- Closes each end of a servo rotor's magnet core, and gives metal that can be drilled away to balance the rotor.
- Neighbours, from the shaft axis: 28.00 mm ground steel seat; magnets between 22 and 25.2 mm radius, flush with the core's ends; a stationary insulating ring of 52.6 mm bore round the outside.
- Along the shaft, the front one fills the 5 mm between a 31 mm collar and the core. The rear one has 6 mm of seat.
- It must not carry flux from magnet to magnet.
- Must stay tight with the rotor 100 K above room temperature, at 3000 rpm.
- Two per motor, 4,000 a year.

Steel across the magnets' ends would short their flux, so the ring is aluminium. 6061 also drills easily at the balancing machine. It is turned and parted from bar, then faced on its back.

Aluminium grows away from a steel shaft. Over 100 K a 28 mm bore gains about 11 × 10⁻⁶ × 28 × 100 = 0.03 mm on it. The bore is therefore 27.92 mm, 0.08 tight when cold, and about 0.05 remains when hot.

The outside is 49 mm. That covers most of the magnets' height and so stops them from creeping endways, yet leaves 1.8 mm to the insulating ring. The thickness is the 5 mm between collar and core. Both ends of the bore have a 0.6 mm chamfer, so the ring starts straight on the seat from either side.

CAD program (FreeCAD, mm):

```python
"""Balancing ring."""

import FreeCAD as App
import Part
from FreeCAD import Vector

SHRINK = 0.08
ROTOR_SEAT = 28
RING_D, RING_THICK = 49, 5


def rims(shape, d):
    """The circular edges of diameter d."""
    return [e for e in shape.Edges
            if isinstance(e.Curve, Part.Circle) and abs(2 * e.Curve.Radius - d) < 1e-4]


ring = Part.makeCylinder(RING_D / 2, RING_THICK)
ring = ring.cut(Part.makeCylinder((ROTOR_SEAT - SHRINK) / 2, RING_THICK + 2, Vector(0, 0, -1)))
ring = ring.makeChamfer(0.3, rims(ring, RING_D))
ring = ring.makeChamfer(0.6, rims(ring, ROTOR_SEAT - SHRINK))

result = ring
Part.show(result)
```
